In a servo's folded gear train this compound gear turns round a fixed tower that also hides the motor's pinion. Heights are from the tower's top.
- Fixed 1.2 mm pin rising from the tower; the gear rests on the top, 2.8 mm across
- The tower widens to 5.8 mm across below −2.3
- Driven by 10 teeth, module 0.3, 20°, shift +0.4, 8 mm away, from −3.75 to −1.9; below −3.75 that gear's wheel passes underneath
- Drives 31 teeth, module 0.4, 20°, shift +0.04, 8 mm away, from 2.55 to 4.95; under this wheel is a pinion 7.0 mm across
- A cover boss ends the room at 5.05
- Ratios 4.3 in and 3.875 out
- 32 mN m at stall, 496 rpm free, greased
- The driven gear is fitted last, from above
- 60,000 a year

The input teeth lie below the tower's top and the output teeth above it, so the gear is a hat: 43 teeth round its brim, 8 on its crown. The hat is 8 mm across with a 0.85 mm wall. That clears the tower by about 0.25 mm and the neighbouring 7 mm pinion by 0.5 mm.

Acetal suits the sliding bore and the moderate load: 32 / 1.64 = 19.5 N at the small pinion. The pinion is shifted by 0.5 module, because 8 teeth would otherwise be undercut.

A hat tilts easily on a thin pin. A hub inside it lengthens the bore from 3.65 to 4.85 mm, so 0.03 mm of play moves the brim by about 0.04 mm.

Three wells, 0.3 mm deep in the brim's underside, hold the mould's gate scars away from the wheel passing 0.4 mm below. The pinion's top edge is bevelled to lead the last gear into mesh.

The part in CadQuery (millimetres):

```python
"""Second gear. z = 0 is the brim's underside, 3.35 below the tower's top; the heights among the constants count from the case's underside."""

import math
import cadquery as cq

LEAD_IN = 0.3
DECK_FLOOR = 18.3  # the floor under the gear train
INSIDE_R = 0.25
CLEAR = 0.2
MODULES = (0.3, 0.3, 0.4, 0.6)
TEETH = ((8, 42), (10, 43), (8, 31), (9, 24))  # pinion and wheel of each stage
FACES = (0.8, 1.3, 2.4, 3.8)  # of the wheels, all of it in mesh
MOTOR_CENTRES, PIN_CENTRES, OUTPUT_CENTRES = 7.5, 8, 10  # each from the centre pin
CENTRES = (MOTOR_CENTRES, PIN_CENTRES, PIN_CENTRES, OUTPUT_CENTRES)
PRESSURE_ANGLES = (20, 20, 20, 22.5)
SHIFTS = (0.5, 0.4, 0.5, 0.35)  # the pinions' profile shift in modules
ADDENDA = ((0.85, 1), (0.95, 1), (0.85, 1), (0.95, 0.95))  # in modules, cut back for tip lands of 0.3 module
FLANK_DEPTH = 0.75  # in modules under the shifted pitch circle, where the round root begins
BACKLASHES = (0.04, 0.04, 0.03, 0.025)
END_PLAY, GEAR_GAP = 0.1, 0.4  # at each thrust face, and between gears that pass over each other
SEAT_PLAY = 0.05  # under the first gear
GEAR1_Z = DECK_FLOOR + CLEAR + SEAT_PLAY  # the undersides of the teeth
GEAR2_Z = GEAR1_Z + FACES[0] + GEAR_GAP
GEAR3_Z = GEAR2_Z + FACES[1] + GEAR_GAP
GEAR3_WHEEL_Z = GEAR3_Z + FACES[3] + GEAR_GAP
GEARS_TOP = GEAR3_WHEEL_Z + FACES[2]
HAT_R, HAT_WALL = 4.0, 0.85
GATES, GATE_RS = 3, (2.2, 4.6, 3.1)  # pin gates in a ring on the first, second and third gear
GATE_WELL_D = 1.3
GATE_ROOM = 0.3  # the depth of the second gear's wells
PIN_D = 1.2
PIN_PLAY = 0.03
PIN_BOSS_D = 3.0
BORE_BREAK = 0.1
GEAR_BORE = PIN_D + PIN_PLAY
TOWER_TOP = 23.1
HAT_CROWN = GEAR3_WHEEL_Z - GEAR_GAP - HAT_WALL


def polar(r, degrees):
    return r * math.cos(math.radians(degrees)), r * math.sin(math.radians(degrees))


def rims_at(body, z, d):
    """The circular edges of diameter d at height z."""
    return body.edges("%CIRCLE").filter(lambda e: abs(e.Center().z - z) < 1e-4 and abs(e.radius() - d / 2) < 0.04)


def involute(angle):
    return math.tan(angle) - angle


def teeth(stage, count, shift, addendum, phase):
    """An involute outline with fully round roots and a tooth at phase degrees; each gear gives half of the backlash."""
    module, alpha = MODULES[stage], math.radians(PRESSURE_ANGLES[stage])
    pitch_r = module * count / 2
    base_r, form_r, tip_r = pitch_r * math.cos(alpha), pitch_r + module * (shift - FLANK_DEPTH), pitch_r + module * (shift + addendum)
    thickness = module * (math.pi / 2 + 2 * shift * math.tan(alpha)) - BACKLASHES[stage] / 2

    def half(r):
        return math.degrees(thickness / (2 * pitch_r) + involute(alpha) - involute(math.acos(min(base_r / r, 1))))

    radii = [form_r + (tip_r - form_r) * k / 6 for k in range(7)]
    step = 360 / count
    outline = cq.Workplane("XY").moveTo(*polar(form_r, phase - half(form_r)))
    for k in range(count):
        middle = phase + k * step
        outline = (
            outline.spline([polar(r, middle - half(r)) for r in radii[1:]], includeCurrent=True)
            .threePointArc(polar(tip_r, middle), polar(tip_r, middle + half(tip_r)))
            .spline([polar(r, middle + half(r)) for r in reversed(radii[:-1])], includeCurrent=True)
            .tangentArcPoint(polar(form_r, middle + step - half(form_r)), relative=False)
        )
    return outline.close()


def toward_wheel(stage):
    """The way from a stage's pinion to its wheel, in degrees: the second stage runs back toward the motor."""
    return 180 if stage == 1 else 0


def pinion_of(stage):
    return teeth(stage, TEETH[stage][0], SHIFTS[stage], ADDENDA[stage][0], toward_wheel(stage))


def pinion_tip_r(stage):
    return MODULES[stage] * (TEETH[stage][0] / 2 + SHIFTS[stage] + ADDENDA[stage][0])


def wheel_of(stage):
    """The wheel has a gap toward its pinion; its shift takes up what the centre distance and the pinion leave."""
    count, both, alpha = TEETH[stage][1], sum(TEETH[stage]), math.radians(PRESSURE_ANGLES[stage])
    working = math.acos(MODULES[stage] * both / 2 * math.cos(alpha) / CENTRES[stage])
    shift = both * (involute(working) - involute(alpha)) / (2 * math.tan(alpha)) - SHIFTS[stage]
    return teeth(stage, count, shift, ADDENDA[stage][1], toward_wheel(stage) + 180 + 180 / count)


height, crown, thrust = GEARS_TOP - GEAR2_Z, HAT_CROWN - GEAR2_Z, TOWER_TOP + END_PLAY - GEAR2_Z

# a hat over the motor tower
gear = (
    wheel_of(1)
    .extrude(FACES[1])
    .union(cq.Solid.makeCone(HAT_R, HAT_R - 0.1, crown + HAT_WALL))
    .union(pinion_of(2).extrude(height - crown).translate((0, 0, crown)))
    .cut(cq.Solid.makeCone(HAT_R - HAT_WALL, HAT_R - HAT_WALL - 0.1, crown))
)
gear = rims_at(gear, crown + HAT_WALL, 2 * HAT_R - 0.2).fillet(0.6)
inside_rims = rims_at(gear, crown, 2 * (HAT_R - HAT_WALL) - 0.2).vals() + rims_at(gear, FACES[1], 2 * HAT_R - 0.05).vals()
gear = gear.newObject(inside_rims).fillet(INSIDE_R)

# The pinion's bevelled end leads the third gear into mesh
tip_r = pinion_tip_r(2)
bevel = (
    cq.Workplane("XZ")
    .polyline([(tip_r - LEAD_IN, height), (tip_r + LEAD_IN, height - 2 * LEAD_IN), (tip_r + LEAD_IN, height)])
    .close()
    .revolve(360, (0, 0, 0), (0, 1, 0))
)
gate_wells = cq.Workplane("XY").polarArray(GATE_RS[1], 0, 360, GATES).circle(GATE_WELL_D / 2).extrude(GATE_ROOM)
gear = gear.cut(bevel).cut(gate_wells)

# A hub inside the hat lengthens the bore against tilt
hub = cq.Workplane("XY", origin=(0, 0, thrust)).circle(PIN_BOSS_D / 2).extrude(crown - thrust)
bore = cq.Workplane("XY").circle(GEAR_BORE / 2).extrude(height)
gear = gear.union(hub).cut(bore)
gear = rims_at(gear, thrust, GEAR_BORE).chamfer(2 * BORE_BREAK)

result = gear
```
